A tracked mower's upper track roller sits above its track frame, between two upright supports. Design the support; one pattern serves both sides.

Datum: the roller's axis, x aft, z up.

- The roller's fixed axle is clamped by an M16 bolt through each support. The supports' inner faces are 196 mm apart.
- The frame is a steel channel 196 mm wide. Its top is at z -160, its upper corners have an 18 mm outside radius, and its upper part ends at x 100.
- A 6 mm cross plate joins the two supports, from (110, -145) to (144, -75).
- The drive's 25 mm plate is welded to the channel's inboard side. Its top edge runs at z -185 from x -3 to x 122, then rises aft.
- The track's inner face passes 62 mm from the axis, then falls 8° forward and 21° aft.
- Load: 3.8 kN on each support, mainly downward.
- It must locate in the assembly jig without measuring.
- Mud, water and stones.
- 1,000 a year.

The load is small and lies in the plane of the support, so a flat plate does the job: 6 mm S355, laser-cut, welded to the frame and powder-coated with it. Even if the clamped joint slipped, 3,800 N / (16 × 6 mm) is only 40 MPa on the bolt hole.

The foot is 270 mm long and reaches down to z -183. It laps the channel's side past the corner radius, so the lower weld lies on flat metal. On the inboard support the drive's plate lies 2 mm below the foot from x -3 aft, which leaves no room for a fillet on the channel; there the bead joins the foot to that plate's top edge. The top is an arc of 30 mm radius round the 17.5 mm hole. That leaves about 21 mm of metal round the bolt and 31 mm to the track.

Behind the roller the outline reaches aft to x 157, past the end of the frame, to back the cross plate along its whole length. Two 22 × 6 mm slots locate the plate in the welding jig. The outline has no bends, so the same blank fits either side.

CAD program (build123d, mm):

```python
"""Support of the upper track roller. x runs aft and z up from the machine's own origin, so the roller's axis lies at (258, 435)."""

import math
from functools import cache
from build123d import *

CUT = Mode.SUBTRACT
CLEAR = {3: 3.4, 4: 4.5, 5: 5.5, 6: 6.6, 8: 9, 10: 11, 12: 13.5, 14: 15.5, 16: 17.5, 20: 22}  # ISO 273, medium
UPPER_ROLLERS = [(-283, 358), (258, 435)]
FRAME_WALL = 6
REAR_PEAK = [(90, 252), (360, 252), (418, 372, 10), (296, 440, 60), (258, 482, 30), (94, 276)]
PEAK_SLOTS = [(187, 348), (322, 365)]


def line(points, closed=False):
    """A line through corners (u, v), or (u, v, radius) where they are rounded."""
    spots, turns = [Vector(*p[:2]) for p in points], []
    for k, (corner, p) in enumerate(zip(spots, points)):
        if len(p) < 3 or not p[2]:
            turns.append([corner])
            continue
        back, on = (spots[k - 1] - corner).normalized(), (spots[(k + 1) % len(spots)] - corner).normalized()
        half = math.radians(back.get_angle(on)) / 2
        reach, sag = p[2] / math.tan(half), p[2] / math.sin(half) - p[2]
        turns.append([corner + back * reach, corner + (back + on).normalized() * sag, corner + on * reach])
    edges = []
    for k, turn in enumerate(turns):
        following = turns[(k + 1) % len(turns)][0]
        if len(turn) == 3:
            edges.append(Edge.make_three_point_arc(*turn))
        if (closed or k + 1 < len(turns)) and (following - turn[-1]).length > 1e-6:
            edges.append(Edge.make_line(turn[-1], following))
    return Wire(edges)


def shape(points):
    """The face inside such a line."""
    face = Face(line(points, closed=True))
    return face if face.normal_at().Z > 0 else -face


def side_view(y):
    """A sketch plane in (x, z); extrusions from it run to the left."""
    return Plane.XZ.offset(-y)


def holes(diameter, *places):
    """Round holes in the sketch at hand."""
    with Locations(*places):
        Circle(diameter / 2, mode=CUT)


def slots(length, width, degrees, *places, mode=CUT):
    """Round-ended slots in the sketch at hand."""
    with Locations(*places):
        SlotOverall(length, width, rotation=degrees, mode=mode)


def peak(outline, axle, jig_slots=()):
    with BuildPart() as plate:
        with BuildSketch(side_view(FRAME_WALL / 2)):
            add(shape(outline))
            holes(CLEAR[16], axle)
            for place in jig_slots:
                slots(22, FRAME_WALL, 0, place)
        extrude(amount=FRAME_WALL)
    return plate.part


@cache
def make_rear_peak():
    return peak(REAR_PEAK, UPPER_ROLLERS[1], PEAK_SLOTS)


result = make_rear_peak()
```
